- Covers an opening above a graduated drum and gives a line to read it by.
- Datum: the drum's axis, horizontal.
- Drum: its top is 30.5 mm above the axis; its lines run parallel to the axis, 3.8 mm apart.
- Opening: 21 mm along the axis, 38 mm across, corners of 5.5 mm radius, centred over the axis. A ledge 1.2 mm wide runs round it, 36.5 mm above the axis and 2 mm below the frame's top face.
- A rail may pass 0.5 mm above that top face.
- Dry room, wiped now and then. 100 pieces a year.

The pane must not stand 0.5 mm above the frame, or a rail would touch it, so it is cut from 2 mm clear acrylic and lies flush on its ledge. Laser cutting needs no tool.

It is 0.3 mm smaller than the opening all round. That lets it drop in without force and be turned slightly until the line runs along the drum's axis, before the adhesive on the ledge sets.

The index is a groove 0.6 mm wide and 0.3 mm deep, parallel to the drum's lines. I cut it in the underside: there it is 6 mm above the drum instead of 8 mm, which takes 18% off the parallax (seen through acrylic of index 1.49, the pane's 2 mm count as only 1.3 mm of air: 1.3 / 7.3) and keeps dirt and wiping cloths out of the groove.

CAD program (CadQuery, mm):

```python
"""Window, drawn upside down: z = 0 is its top face, 38.5 mm above the drum's axis, and z points down to the drum. x runs along the axis."""

import cadquery as cq

ENGRAVED = 0.3
WINDOW_W = 21
WINDOW_L = 38
WINDOW_R = 5.5
WINDOW_T = 2
WINDOW_PLAY = 0.3
INDEX_W = 0.6

window = (
    cq.Workplane("XY")
    .rect(WINDOW_W - 2 * WINDOW_PLAY, WINDOW_L - 2 * WINDOW_PLAY)
    .extrude(WINDOW_T)
    .edges("|Z")
    .fillet(WINDOW_R - WINDOW_PLAY)
    .faces(">Z")
    .workplane(origin=(0, 0, WINDOW_T))
    .rect(WINDOW_W, INDEX_W)
    .cutBlind(-ENGRAVED)
)

result = window
```
